A removable bumper bracket sits on top of two frame rails at the back of our robot and comes off at every battery change. Please design the threaded seat for its bolt, one in each rail.

The rail is mild steel box section, 30 wide, 40 high, wall 2, with a 20 mm hole straight down through both walls. Take the rail's top as datum. The bracket is 3 mm thick and lies flat on that face; its bolt is M8 x 14. A caster plate lies flat against the rail's underside, so nothing may stand out there either.

When the robot pushes against a wall, each seat sees about 165 N sideways and 325 N of pull, on top of the bolt's own tension. The frame is powder coated after assembly. 100 a year.

A thread cut in the rail's 2 mm wall would have 1.6 turns and strip after a few battery changes. So the seat is a solid plug, turned from S235 bar, which welds to the rail without trouble.

It is 19.8 mm in diameter for the 20 mm hole and 40 mm long, the full height of the rail. That way the lower wall steadies it sideways and both ends lie flush.

The top edge has a 2 mm chamfer, as deep as the wall. The weld bead fills it and is dressed level, so the bracket still lies flat. The lower edge has a 1 mm chamfer to start it in the hole.

The M8 thread is 13 mm deep. The bolt reaches 11 mm past the bracket, so it can't bottom, and the core hole runs on for the tap.

The model, in CadQuery:

```python
"""Carrier boss. Welded upright through a rail; the bead fills the chamfer, and is dressed flush."""

import cadquery as cq

PITCH = {8: 1.25}
RAIL_H = 40
TUBE_WALL = 2
BOSS_D = 20


def tap(body, d, depth):
    """Blind threads, with the core hole three pitches deeper."""
    body = body.faces(">Z").workplane(origin=(0, 0, 0)).hole(d, depth)
    core = round(d - PITCH[d], 1)
    return body.faces(">Z").workplane(origin=(0, 0, 0)).hole(core, depth + 3 * PITCH[d])


r = BOSS_D / 2 - 0.1
part = (
    cq.Workplane("XY")
    .circle(r)
    .extrude(-RAIL_H)
    .faces(">Z").edges().chamfer(TUBE_WALL)
    .faces("<Z").edges().chamfer(1)
)

result = tap(part, 8, 13)
```
